- This ledge holds a clean bench's HEPA filter from above and parts the blower's room from the clean chamber.
- Datum: filter centre, on the ledge's underside.
- The filter frame, 1220 x 457 mm with an 18 mm rim, is pressed up against a foam gasket 14 mm wide.
- Twelve clips press it, each on an M6 screw driven from below at (±160, ±243), (±480, ±243) and (±624.5, ±90) mm. Above the long rows only a 30 mm wide channel is free.
- A pressure box, 1220 x 450 mm outside, stands on top around the opening. Beside it is suction.
- Carrying walls: x = ±670 and y = ±255.6 mm.
- Cables pass in 14 mm bushings at (645, 200) and (650, -42) mm.
- Loads: filter 49 N, air pressure on it 125 N, box with blower about 140 N.
- Indoor air, 10 to 35 °C; 400 a year.

A flat, stiff frame is needed that a gasket can seal against. I make it from one piece of 1.21 mm DC01, laser-cut, folded and powder coated.

The opening is 1184 x 421 mm. That leaves a ledge as wide as the filter's 18 mm rim, so the 14 mm gasket is backed over its full width and no pleats are covered.

All four edges are folded up 15 mm. The folds stiffen the sheet and give faces to weld to the walls. Short stitches with sealant between them pull the ledge out of flat less than a full weld would.

No spanner can swing in the channels above the long rows, so M6 clinch nuts sit in twelve 8.7 mm holes and the fitter works only from below. Filter weight and pressure put (49 + 125) / 12 = 14.5 N on each clip, besides the gasket's squeeze.

Both cable holes lie outside the pressure box. The suction above them draws any leak upward, away from the work.

CAD program (build123d, mm):

```python
"""Filter seat. Outside the plenum it has the blower's suction above it: its bushings let no unfiltered air down."""

from build123d import *

D = 590
T, T_TOP, T_CLIP, T_PLATE = 1.21, 1.52, 1.9, 4.76  # stock sheet: 18, 16 and 14 gauge, 3/16 inch
BEND_R = {T: 1.5, T_TOP: 1.6, T_CLIP: 2, T_PLATE: 5}  # inside radii
CORNERS = [(-1, -1), (1, -1), (-1, 1), (1, 1)]  # front left, front right, rear left, rear right
CLINCH_HOLE = {3: 4.2, 4: 5.4, 6: 8.7}
GROMMET_HOLE = 14
CHAMBER_X = 670
IN_Y = D / 2 - T
JAMB = 37
BOX_Y = IN_Y - JAMB  # outer faces of the air box
HEPA_L = 1220
HEPA_W = 457
HEPA_RIM = 18
CLIP_OUT = 14.5
CLIPS = [*[(x, sy * (HEPA_W / 2 + CLIP_OUT), 90 - 90 * sy) for sy in (-1, 1) for x in (-480, -160, 160, 480)],
         *[(sx * (HEPA_L / 2 + CLIP_OUT), sy * 90, -90 * sx) for sx, sy in CORNERS]]  # place and turn
CLIP_SCREWS = [clip[:2] for clip in CLIPS]
SEAT_LEADS = [(645, 200), (650, -42)]  # lamps, sash switches
UP = (Align.CENTER, Align.CENTER, Align.MIN)


def folded(points, length, t=T, plane=Plane.XY):
    """Sheet bent along a centre line, as long to either side of the line's plane."""
    with BuildPart() as sheet:
        with BuildSketch(plane):
            with BuildLine():
                FilletPolyline(*points, radius=BEND_R[t] + t / 2)
            trace(line_width=t)
        extrude(amount=length / 2, both=True)
    return sheet.part


def pan(length, width, height, short=0.5, t=T, sides="xy", shut=False):
    """A plate on z = 0 with its edges bent up. The bends end `short` before the corners; `shut` walls run on and meet for welding."""
    bend = BEND_R[t] + t
    flat_x, flat_y = length - 2 * bend * ("x" in sides), width - 2 * bend * ("y" in sides)
    with BuildPart() as sheet:
        Box(flat_x, flat_y, t, align=UP)
        for side, size, span, plane in ("x", length, flat_y, Plane.XZ), ("y", width, flat_x, Plane.YZ):
            if side in sides:
                edge = (size - t) / 2
                add(folded([(-edge, height), (-edge, t / 2), (edge, t / 2), (edge, height)], span - 2 * short, t, plane))
        if shut:
            with BuildSketch(Plane.XY.offset(bend)):
                Rectangle(length, width)
                Rectangle(length - 2 * t, width - 2 * t, mode=Mode.SUBTRACT)
                with GridLocations(length - t, width - t, 2, 2):
                    Rectangle(t + 0.4, t + 0.4, mode=Mode.SUBTRACT)
            extrude(amount=height - bend)
    return sheet.part


def bores(points, d, depth=2 * T_PLATE, plane=Plane.XY):
    """Round holes to subtract, as deep to either side of a plane."""
    with BuildPart() as holes:
        with BuildSketch(plane):
            with Locations(*points):
                Circle(d / 2)
        extrude(amount=depth, both=True)
    return holes.part


with BuildPart() as seat:
    add(pan(2 * CHAMBER_X, 2 * (BOX_Y - T), 15))
    with BuildSketch():
        RectangleRounded(HEPA_L - 2 * HEPA_RIM, HEPA_W - 2 * HEPA_RIM, 2)
        with Locations(*SEAT_LEADS):
            Circle(GROMMET_HOLE / 2)
    extrude(amount=T, mode=Mode.SUBTRACT)
    add(bores(CLIP_SCREWS, CLINCH_HOLE[6]), mode=Mode.SUBTRACT)

result = seat.part
```
